- Base of a 40 g toy robot; carries its drive. Datum: floor, mid-width; x left, y back, z up, in mm.
- Body: two shells that part at y 0 and close along y. Their groove: z 2.35 to 3.8; its wall is 32.8 wide, y −16.8 to 12.6.
- Axle: y 3.5, z 7; 1.8 thick near x −9, 1.5 near x 5. Tyres 14 x 2.6, from x ±10.4 outward.
- Two gear pins, 0.8 x 7.4: middle x −5.7, y −2.5 and −8.5, z 7. Gears 10.1 across, x −8.5 to −2.9.
- Motor 6 x 12: from x −1.35, y −6.45, z 12.64.
- Pawl, 2.2 thick from x 6.4, on a 1 x 5 pin: middle x 6.95, y 9.1, z 7. It holds the left wheel by teeth round the axle, 6.8 across, x 6.6 to 10.4.
- Roller 6 x 2.4 on a 1 x 5 pin: y −13.2, z 3; fitted from below. Two tongues of the front shell then lie under the pin's ends and keep it in.
- A cover closes at z 7; 1.7 screws at (4.7, −12.6) and (2.3, 8.3).
- Hand load 20 N. 200,000 a year.

Three shafts and the pawl's pin share one height, z 7, so I end the walls there and give them half-round seats. Everything but the roller drops in from above. The piece is moulded in ABS and draws straight up and down, without slides.

A 1.1 mm plate lies in the body's groove, its rim chamfered to enter. The gears turn in a trough of 5.3 mm radius, about 0.27 mm clear of their tips. Its wall is 1.1 mm, so its underside hangs 0.6 mm above the floor; that is the price of 10 mm gears on a 7 mm axle.

Two saddles carry the motor, and a wall behind it stops it sliding back. The roller's pin pushes up into a slot that is open below. Two 3.6 mm posts take the screws and rise 0.5 mm past the joint to centre the cover. A rounded skid at y 9.5, 0.3 mm off the floor, limits backward rocking.

CAD program (FreeCAD, mm):

```python
"""Chassis."""

import math
import FreeCAD as App
import Part
from FreeCAD import Vector

FRONT, REAR = -1, 1  # the way along y in which a shell leaves its mould
DRAFT = 0.6
SKIN_DRAFT = 1.5
WALL = 1.6
TORSO = [  # z, half width, depth in front, depth behind, fullness in front, fullness behind
    (1.0, 17.6, 18.0, 13.8, 2.9, 4.0),
    (3.0, 18.0, 18.4, 14.2, 2.9, 4.0),
    (10.0, 17.4, 17.9, 13.7, 3.0, 4.0),
    (18.0, 16.6, 17.1, 13.2, 3.0, 3.6),
    (24.0, 16.4, 17.5, 13.1, 4.0, 3.4),
    (31.0, 16.5, 17.9, 13.1, 5.2, 3.3),
    (38.5, 16.6, 18.0, 13.1, 3.6, 3.0),
    (43.0, 16.4, 17.4, 11.8, 2.5, 2.5),
    (46.0, 14.7, 15.2, 9.8, 2.0, 2.1),
    (47.7, 13.3, 13.2, 8.8, 1.9, 2.1),
    (49.4, 13.8, 10.6, 10.2, 1.7, 3.6),
    (51.2, 14.0, 7.6, 10.6, 1.6, 4.2),
    (52.8, 13.6, 4.9, 9.4, 1.6, 4.2),
]
LEAD_IN = 0.3  # on all that meets as the shells close
PILOT_D = 1.35
BOSS_D = 3.6
MODULE = 0.3
PINION_TEETH = 8
WHEEL_TEETH = 32
CENTRES = MODULE * (PINION_TEETH + WHEEL_TEETH) / 2
GEAR_W, PINION_W, GEAR_GAP, END_PLAY = 1.4, 2.0, 0.4, 0.1
THRUST_H = 0.2
GEAR_L = PINION_W + GEAR_W + 2 * THRUST_H
TYRE_R = 7.0
TYRE_X = 10.4
TYRE_W = 2.6
AXLE_Y = 3.5
AXLE_Z = TYRE_R
AXLE_D = 1.5
AXLE_SEAT_D = 1.8
SECOND_Y, FIRST_Y = AXLE_Y - CENTRES, AXLE_Y - 2 * CENTRES
MOTOR_ANGLE = 70
MOTOR_D = 6.0
MOTOR_L = 12.0
MOTOR_Y = FIRST_Y + CENTRES * math.cos(math.radians(MOTOR_ANGLE))
MOTOR_Z = AXLE_Z + CENTRES * math.sin(math.radians(MOTOR_ANGLE))
SECOND_X = -8.5
FIRST_X = SECOND_X + GEAR_W + GEAR_GAP
BAY_X, BAY_WALL, BAY_R, CASE_T, CASE_CORNER = (SECOND_X - END_PLAY, FIRST_X + GEAR_L + END_PLAY), 1.35, 5.3, 1.1, 1.2
BAY_OUT = (BAY_X[0] - BAY_WALL, BAY_X[1] + BAY_WALL)
MOTOR_X = BAY_OUT[1] + 0.1
GEAR_PIN_D, GEAR_PIN_L, PIVOT_D, PIVOT_L, MESH_PLAY, RUNNING = 0.8, 7.4, 1.0, 5.0, 0.07, 0.1
BEARING_X = (3.9, 6.3)
CHEEK_X = (8.7, 10.0)
SADDLE_X = (1.0, 7.6)
COVER_SCREWS = [(4.7, -12.6), (2.3, 8.3)]
SPIGOT_H = 0.5
PLATE_Z = 2.6
PLATE_T = 1.1
ROLLER_Y = -13.2
ROLLER_R = 3.0
ROLLER_W = 2.4
ROLLER_WELL = ROLLER_W / 2 + END_PLAY
SKID_Y, SKID_GAP = 9.5, 0.3
PAWL_REACH = 5.6
PAWL_Y = AXLE_Y + PAWL_REACH
PAWL_PIN_X = CHEEK_X[1] - 0.55 - PIVOT_L / 2


def slope(degrees):
    return math.tan(math.radians(degrees))


def rectangle(xs, ys, z, radius=0.0):
    """A level outline, with round corners if a radius is given."""
    (x0, x1), (y0, y1) = xs, ys
    if not radius:
        corners = [(x0, y0), (x1, y0), (x1, y1), (x0, y1), (x0, y0)]
        return Part.makePolygon([Vector(x, y, z) for x, y in corners])
    centres = [(x1 - radius, y1 - radius), (x0 + radius, y1 - radius), (x0 + radius, y0 + radius), (x1 - radius, y0 + radius)]
    arcs = [Part.makeCircle(radius, Vector(x, y, z), Vector(0, 0, 1), 90 * k, 90 * k + 90) for k, (x, y) in enumerate(centres)]
    edges = []
    for arc, following in zip(arcs, arcs[1:] + arcs[:1]):
        edges += [arc, Part.makeLine(arc.Vertexes[-1].Point, following.Vertexes[0].Point)]
    return Part.Wire(edges)


def wall(xs, ys, z0, z1, radius=0.0):
    """A wall along z, with its size at z0, that grows by the draft toward z1."""
    sections = []
    for z in (z0, z1):
        grow = abs(z - z0) * slope(DRAFT)
        size = (xs[0] - grow, xs[1] + grow), (ys[0] - grow, ys[1] + grow)
        sections.append(rectangle(*size, z, radius + grow if radius else 0))
    return Part.makeLoft(sections, True, True)


def shaft(y, z, x0, x1, d):
    return Part.makeCylinder(d / 2, x1 - x0, Vector(x0, y, z), Vector(1, 0, 0))


def spline(points, ways):
    """A smooth cubic through the points, one unit of parameter apart, with the given derivatives at its ends."""
    last = len(points) - 1
    first_pole, last_pole = points[0] + ways[0] / 3, points[-1] - ways[1] / 3
    rows = [(first_pole, 0)]
    for k in range(1, last):  # the poles follow from a tridiagonal system
        before, after = 3 if k == 1 else 2, 3 if k == last - 1 else 2
        value, share = rows[-1]
        pivot = 12 - before - after - before * share
        rows.append(((points[k] * 12 - value * before) / pivot, after / pivot))
    poles = [points[-1], last_pole]
    for value, share in reversed(rows[1:]):
        poles.append(value - poles[-1] * share)
    poles += [first_pole, points[0]]
    curve = Part.BSplineCurve()
    curve.buildFromPolesMultsKnots(poles[::-1], [4] + [1] * (last - 1) + [4], [float(k) for k in range(last + 1)], False, 3)
    return curve.toShape()


def arch(z, half, high, fullness):
    """Half a superellipse at height z, leaning in by the draft. Fullness 2 is an ellipse, 6 nearly square."""
    lean = min(slope(SKIN_DRAFT) * abs(high), 0.3 * half)
    turns = [k * math.pi / 200 for k in range(201)]
    rise = [abs(math.sin(t)) ** (2 / fullness) if 0 < k < 200 else 0 for k, t in enumerate(turns)]
    fine = [Vector((half - lean * r) * math.copysign(abs(math.cos(t)) ** (2 / fullness), math.cos(t)), high * r, z) for t, r in zip(turns, rise)]
    run = [0.0]
    for a, b in zip(fine, fine[1:]):
        run.append(run[-1] + (b - a).Length)
    points = [fine[0]]
    for k in range(1, 12):
        s = run[-1] * k / 12
        i = max(i for i in range(200) if run[i] <= s)
        points.append(fine[i] + (fine[i + 1] - fine[i]) * ((s - run[i]) / (run[i + 1] - run[i])))
    points.append(fine[-1])
    ways = [Vector(-lean, way * high, 0).normalize() * (run[-1] / 12) for way in (1, -1)]
    return spline(points, ways), points[0], points[-1]


def skirt_plan(side, z, inset):
    """One shell's half of the skirt's outline at the height of the chassis, less inset."""
    _, half, front, rear, nf, nr = TORSO[1]
    depth, fullness = (front, nf) if side == FRONT else (rear, nr)
    curve, start, end = arch(z, half - inset, side * (depth - inset), fullness - 0.1)
    return Part.Wire([curve, Part.makeLine(end, start)])


def gear_bay(xs, radius):
    """The long round trough in which the three gears turn."""
    x, y0, y1 = xs[0] - 1, SECOND_Y - CENTRES, SECOND_Y + CENTRES
    low, high = AXLE_Z - radius, AXLE_Z + radius
    outline = Part.Wire([
        Part.Arc(Vector(x, y0, high), Vector(x, y0 - radius, AXLE_Z), Vector(x, y0, low)).toShape(),
        Part.makeLine(Vector(x, y0, low), Vector(x, y1, low)),
        Part.Arc(Vector(x, y1, low), Vector(x, y1 + radius, AXLE_Z), Vector(x, y1, high)).toShape(),
        Part.makeLine(Vector(x, y1, high), Vector(x, y0, high)),
    ])
    return Part.Face(outline).extrude(Vector(xs[1] - xs[0] + 2, 0, 0))


def gear_room(side):
    """The trough in the chassis (side -1) or its cover (1), less the two ribs that set the compound gears apart."""
    deep, over = AXLE_Z + side * (BAY_R + 0.5), AXLE_Z - side
    room = gear_bay(BAY_X, BAY_R).common(wall((BAY_X[0] + 0.06, BAY_X[1] - 0.06), (-20, 20), deep, over))
    room = room.cut(wall((BAY_X[0] - 1, FIRST_X - END_PLAY), (FIRST_Y - 0.9, FIRST_Y + 0.9), over, deep))
    return room.cut(wall((SECOND_X + GEAR_L + END_PLAY, BAY_X[1] + 1), (SECOND_Y, SECOND_Y + 1.3), over, deep))


def case_corner():
    """Takes the front corner off the gear case, where the skirt curves in."""
    x, y, z = BAY_OUT[0] - 0.5, FIRST_Y - BAY_R - CASE_T - 0.5, PLATE_Z + PLATE_T
    size = CASE_CORNER + 0.9
    outline = Part.makePolygon([Vector(x, y, z), Vector(x + size, y, z), Vector(x, y + size, z), Vector(x, y, z)])
    return Part.Face(outline).extrude(Vector(slope(DRAFT), slope(DRAFT), 1) * 10)


def shaft_seats():
    """Half-round seats, the same in the chassis and in its cover. The pins are held without play."""
    middle = sum(BAY_X) / 2
    seats = [shaft(y, AXLE_Z, middle - GEAR_PIN_L / 2 - 0.05, middle + GEAR_PIN_L / 2 + 0.05, GEAR_PIN_D) for y in (FIRST_Y, SECOND_Y)]
    seats.append(shaft(AXLE_Y, AXLE_Z, BAY_OUT[0] - 1, BAY_X[0] + 1, AXLE_SEAT_D + MESH_PLAY))
    seats.append(shaft(AXLE_Y, AXLE_Z, BAY_X[1] - 1, BEARING_X[0] - 0.1, AXLE_D + 0.5))
    seats.append(shaft(AXLE_Y, AXLE_Z, BEARING_X[0] - 1, BEARING_X[1] + 1, AXLE_D + RUNNING))
    seats.append(shaft(PAWL_Y, AXLE_Z, PAWL_PIN_X - PIVOT_L / 2 - 0.05, PAWL_PIN_X + PIVOT_L / 2 + 0.05, PIVOT_D))
    return seats


def roller_slot():
    """The roller's pin is pushed up into it, and bears on its round end."""
    x, r = PIVOT_L / 2 + 0.05, PIVOT_D / 2 - 0.01
    sides = [(r, ROLLER_R), (r, PLATE_Z + 0.1), (r + LEAD_IN, PLATE_Z - 0.2), (r + LEAD_IN, 0)]
    corners = [Vector(-x, ROLLER_Y + y, z) for y, z in sides + [(-y, z) for y, z in sides[::-1]]]
    end = Part.Arc(corners[-1], Vector(-x, ROLLER_Y, ROLLER_R + r), corners[0]).toShape()
    return Part.Face(Part.Wire(Part.makePolygon(corners).Edges + [end])).extrude(Vector(2 * x, 0, 0))


def skid():
    """A round nose under the plate, turned about its own upright axis."""
    wide, high = 1.3, 1.1
    radius, half_turn = (wide**2 + high**2) / (2 * high), math.atan2(high, wide)
    tip, edge = Vector(0, SKID_Y, SKID_GAP), Vector(wide, SKID_Y, SKID_GAP + high)
    middle = tip + Vector(radius * math.sin(half_turn), 0, radius * (1 - math.cos(half_turn)))
    nose = Part.Arc(tip, middle, edge).toShape()
    rest = Part.makePolygon([edge, Vector(1.55, SKID_Y, PLATE_Z + 0.2), Vector(0, SKID_Y, PLATE_Z + 0.2), tip])
    return Part.Face(Part.Wire([nose] + rest.Edges)).revolve(Vector(0, SKID_Y, 0), Vector(0, 0, 1), 360)


top, case_r = PLATE_Z + PLATE_T, BAY_R + CASE_T

# the plate, whose rim is chamfered to enter its groove
levels = ((PLATE_Z, LEAD_IN), (PLATE_Z + LEAD_IN, 0), (top - LEAD_IN, 0), (top, LEAD_IN))
halves = [Part.makeLoft([skirt_plan(side, z, WALL + 0.25 + less) for z, less in levels], True, True) for side in (FRONT, REAR)]
part = halves[0].fuse(halves[1]).removeSplitter()

# wheel wells
for way in (-1, 1):
    x, half = way * (TYRE_X + TYRE_W / 2), (TYRE_W + 0.8) / 2
    well = rectangle((x - half, x + half), (AXLE_Y - TYRE_R, AXLE_Y + TYRE_R), 0, 0.5)
    part = part.cut(Part.Face(well).extrude(Vector(0, 0, AXLE_Z)))
    x, width = way * (TYRE_X + TYRE_W + 1.1), 2 * TYRE_W + 3
    part = part.cut(Part.makeBox(width, 4, AXLE_Z, Vector(x - width / 2, AXLE_Y + TYRE_R - 2, 0)))
# relief under the left wheel's teeth, which the pawl holds
part = part.cut(Part.makeBox(TYRE_X - BEARING_X[1] + 1, 4.4, AXLE_Z, Vector(BEARING_X[1] - 0.5, AXLE_Y - 2.2, 0)))
part = part.removeSplitter()

part = part.fuse(wall(BAY_OUT, (FIRST_Y - case_r, AXLE_Y + case_r), AXLE_Z, top - 0.3, radius=0.8)).removeSplitter()
part = part.cut(case_corner()).removeSplitter()
case = gear_bay(BAY_OUT, case_r).common(wall((BAY_OUT[0] + 0.2, BAY_OUT[1] - 0.2), (-20, 20), 0, top - 0.5))
part = part.fuse(case).removeSplitter()
part = part.fuse(wall(BEARING_X, (AXLE_Y - 2.6, PAWL_Y + 1.7), AXLE_Z, top - 0.5, radius=0.5)).removeSplitter()
part = part.fuse(wall((CHEEK_X[0], CHEEK_X[1] - 0.05), (PAWL_Y - 1.6, PAWL_Y + 1.6), AXLE_Z, top - 0.3, radius=0.4)).removeSplitter()
# over the roller's pin
part = part.fuse(wall((-PIVOT_L / 2 - 0.2, PIVOT_L / 2 + 1), (ROLLER_Y - 1.3, ROLLER_Y + 1.3), ROLLER_R + 1.7, top - 0.3)).removeSplitter()
part = part.cut(wall((-ROLLER_WELL, ROLLER_WELL), (-22, ROLLER_Y + ROLLER_R + 0.5), 0, AXLE_Z, radius=0.4)).removeSplitter()
part = part.cut(roller_slot()).removeSplitter()

for x in SADDLE_X:
    part = part.fuse(wall((x - 0.5, x + 0.5), (MOTOR_Y - 2.8, MOTOR_Y + 2.8), MOTOR_Z - 1.6, top - 0.3)).removeSplitter()
part = part.cut(shaft(MOTOR_Y, MOTOR_Z, MOTOR_X, MOTOR_X + MOTOR_L, MOTOR_D + 0.04)).removeSplitter()
stop = MOTOR_X + MOTOR_L + 0.15
part = part.fuse(wall((stop, stop + 1.1), (MOTOR_Y - 1.8, MOTOR_Y + 1.8), MOTOR_Z - 1.2, top - 0.3)).removeSplitter()

for x, y in COVER_SCREWS:
    boss = Part.makeCone(BOSS_D / 2 + 0.05, BOSS_D / 2, AXLE_Z + SPIGOT_H - top + 0.3, Vector(x, y, top - 0.3))
    part = part.fuse(boss).removeSplitter()
part = part.fuse(skid()).removeSplitter()  # the rear skid only limits rocking

part = part.cut(gear_room(-1)).removeSplitter()
for seat in shaft_seats():
    part = part.cut(seat)
for x, y in COVER_SCREWS:
    part = part.cut(Part.makeCone(PILOT_D / 2 - 0.05, PILOT_D / 2, AXLE_Z + SPIGOT_H - PLATE_Z, Vector(x, y, PLATE_Z)))

result = part.removeSplitter()
Part.show(result)
```
